The thumb of a prosthetic hand swings through 90° about an axis 11 mm above the palm frame, and this bracket, one per hand and 20 a year, carries it together with its gearmotor. Between its bearings sits the thumb's arm, 10 mm wide along the axis, on the motor's 3 mm shaft in two bronze bushes 4.5 mm outside and 2.5 mm long with 0.3 mm flanges; the gearhead, 12 mm across, has a 7 mm pilot 1.5 mm long and an M6 × 0.5 nose 5.5 mm long, and a 3 mm pin stands 3 mm out of the arm's far side, 7.2 mm from the axis toward the thumb's tip, to be stopped 4° past each end of the swing. The arm stands square to the frame at one end and parallel to it at the other. Two M2 screws hold the bracket to the frame, a switch board 9.8 × 12 mm lies under the arm on an M1.6 screw, and the thumb's pad pushes with 7 N along the axis, 119 mm away from it.

Alignment decides this part: motor pilot, nose thread and both bush bores must share one axis, so they are cut in the same set-up in a block of 7075-T6.

The cheeks stand 10.7 mm apart, which leaves 0.1 mm beside the 10 mm arm and two flanges. The pad's push tilts the arm with 7 × 119 = 833 N mm. Over 13.2 mm between the bushes' middles that is 63 N on each, an easy load for bronze.

The motor's cheek is 9.5 mm thick to hold pilot, thread and bush in line; the far one needs only 4 mm. It also carries two horns at right angles, with faces 2 mm off the axis. The pin touches them when its centre is 0.5 mm past the end of the swing, and 0.5/7.2 is 4°.

The floor is 3.3 mm thick. The screw under the gearhead is sunk by 0.6 mm, because its head would touch otherwise. A notch in the floor's edge lets the board's wires through.

CAD program (build123d, mm):

```python
"""Swing bracket. The origin is on the swing axis, midway between the cheeks; X runs along the axis away from the motor, Y away from the palm frame."""

from collections import namedtuple
from build123d import *

X = Vector(1, 0, 0)
Y = Vector(0, 1, 0)
SWING_AT = (-38, 18, 91)
BUSH_D = 4.5
HUMP_FACE = 8.3
STUD_D = 12.7
STUD_PITCH = 1.27
SWING_NOSE_D, SWING_NOSE_PITCH, SWING_NOSE_LENGTH, SWING_PILOT_D = 6, 0.5, 5.5, 7
PILOT_LENGTH = 1.5
LEAD_D = 4
LEAD_PITCH = 0.7
RAIL_Y = (-7, 7)
CHEEK_GAP, CHEEK_T, BRACKET_W, BRACKET_ENDS, BRACKET_FLOOR = 10.7, (9.5, 4), 11, (-20, 14), -7.7
BRACKET_SCREWS, BRACKET_SPOT_D = ((-17.2, BRACKET_FLOOR - 0.6, 2.7), (11.6, BRACKET_FLOOR, -2.5)), 4.2  # the screw under the gearhead is sunk
HORN_FACE = -2
HORN_ROOT_R = 1.25
SWING_BOARD_SCREW = -3.9
PITCH = {1.6: 0.35, 2: 0.4, 2.5: 0.45, 3: 0.5, LEAD_D: LEAD_PITCH, SWING_NOSE_D: SWING_NOSE_PITCH, STUD_D: STUD_PITCH}
TAP_DRILL = {1.6: 1.25, 2: 1.6, 2.5: 2.05, 3: 2.5, LEAD_D: 3.3, SWING_NOSE_D: 5.5, STUD_D: 11.5}
CLEAR = {1.6: 1.8, 2: 2.4, 2.5: 2.9, 3: 3.4}


def across(y):
    """The sketch plane at that y, with x and z as its coordinates."""
    return Plane.XZ.offset(-y)


Bore = namedtuple("Bore", "kind at along d depth through", defaults=[False])
POINT, PILOT_UNDER, PILOT_PAST, TAP_PAST, LEAD_IN = 0.3, 0.2, 0.6, 2, 0.3


def hole_steps(hole):
    """Diameter and depth of each step of a hole, from its mouth."""
    if hole.kind == "tapped" and not hole.through:
        return [(hole.d, hole.depth), (TAP_DRILL[hole.d], hole.depth + TAP_PAST * PITCH[hole.d])]
    if hole.kind == "reamed" and not hole.through:
        return [(hole.d, hole.depth), (round(hole.d - PILOT_UNDER, 1), hole.depth + PILOT_PAST)]
    return [(hole.d, hole.depth)]


def drill(holes):
    for hole in holes:
        mouth = Plane(hole.at, z_dir=hole.along)
        if hole.kind == "sunk":
            add(Solid.make_cone(hole.d / 2, 0, hole.d / 2, mouth), mode=Mode.SUBTRACT)
            continue
        for d, depth in hole_steps(hole):
            add(Solid.make_cylinder(d / 2, depth, mouth), mode=Mode.SUBTRACT)
        if hole.kind != "bored" and not hole.through:
            add(Solid.make_cone(d / 2, 0, POINT * d, mouth.offset(depth)), mode=Mode.SUBTRACT)


def block(xs, ys, zs, mode=Mode.ADD):
    """A box between two values on each axis."""
    corner, size = zip(*((min(pair), abs(pair[1] - pair[0])) for pair in (xs, ys, zs)))
    add(Solid.make_box(*size, Plane(corner)), mode=mode)


def barrel(d, start, end, plane=Plane.XY, mode=Mode.ADD):
    """A cylinder between two heights over a plane."""
    add(Solid.make_cylinder(d / 2, abs(end - start), plane.offset(min(start, end))), mode=mode)


def section_x(x):
    """The sketch plane at that x, with y and z as its coordinates."""
    return Plane.YZ.offset(x)


def both(width):
    return -width / 2, width / 2


def outline(corners, plane=Plane.XY):
    """A sketch through corners (x, y) or (x, y, radius)."""
    flat = [corner[:2] for corner in corners]
    clockwise = sum(a[0] * b[1] - a[1] * b[0] for a, b in zip(flat, flat[1:] + flat[:1])) < 0
    with BuildSketch(plane) as sketch:
        Polygon(*(flat[::-1] if clockwise else flat), align=None)
        for x, y, radius in (corner for corner in corners if len(corner) == 3):
            fillet(sketch.vertices().sort_by_distance((x, y, 0))[0], radius)
    return sketch.sketch


def lead_ins(seats):
    return [Bore("sunk", seat.at, seat.along, seat.d + 2 * LEAD_IN, 0) for seat in seats]


SWING_FACE, BRACKET_FOOT = -CHEEK_GAP / 2 - CHEEK_T[0], RAIL_Y[1] - SWING_AT[1]
BRACKET_SEATS = [Bore("bored", (SWING_FACE, 0, 0), X, SWING_PILOT_D, PILOT_LENGTH + 0.2)]
BRACKET_HOLES = [Bore("reamed", (SWING_FACE, 0, 0), X, BUSH_D, CHEEK_GAP + sum(CHEEK_T), True),  # a bush in each cheek carries the thumb
                 Bore("tapped", (SWING_FACE, 0, 0), X, SWING_NOSE_D, SWING_NOSE_LENGTH + 0.4),
                 *(Bore("drilled", (a, BRACKET_FLOOR, n), -Y, CLEAR[2] - 0.2, BRACKET_FLOOR - BRACKET_FOOT, True) for a, _, n in BRACKET_SCREWS),
                 *(Bore("bored", (a, BRACKET_FLOOR, n), -Y, BRACKET_SPOT_D, BRACKET_FLOOR - seat) for a, seat, n in BRACKET_SCREWS[:1]),
                 Bore("tapped", (0, BRACKET_FOOT, SWING_BOARD_SCREW), Y, 1.6, BRACKET_FLOOR - BRACKET_FOOT, True)]

r = BRACKET_W / 2
with BuildPart() as part:
    block(BRACKET_ENDS, (BRACKET_FOOT, BRACKET_FLOOR), both(BRACKET_W))
    for start, thickness in zip((SWING_FACE, CHEEK_GAP / 2), CHEEK_T):
        block((start, start + thickness), (BRACKET_FOOT, 0), both(BRACKET_W))
        barrel(BRACKET_W, start, start + thickness, Plane.YZ)
    with BuildSketch(section_x(CHEEK_GAP / 2)) as horns:  # the far cheek's stops for the pin in the thumb's arm
        add(outline([(-r, -r), (HUMP_FACE, -r), (HUMP_FACE, HORN_FACE), (HORN_FACE, HORN_FACE), (HORN_FACE, HUMP_FACE), (-r, HUMP_FACE)]))
        Circle(r)
        fillet(horns.vertices().sort_by_distance((0, 0, 0))[:2], HORN_ROOT_R)
    extrude(amount=CHEEK_T[1])
    with BuildSketch(across(BRACKET_FLOOR)):  # way for the board's wires
        with Locations((0, BRACKET_W / 2)):
            RectangleRounded(8, 6.6, 2.1)
    extrude(amount=BRACKET_FLOOR - BRACKET_FOOT, mode=Mode.SUBTRACT)
    drill(BRACKET_SEATS + lead_ins(BRACKET_SEATS) + BRACKET_HOLES)

result = part.part
```
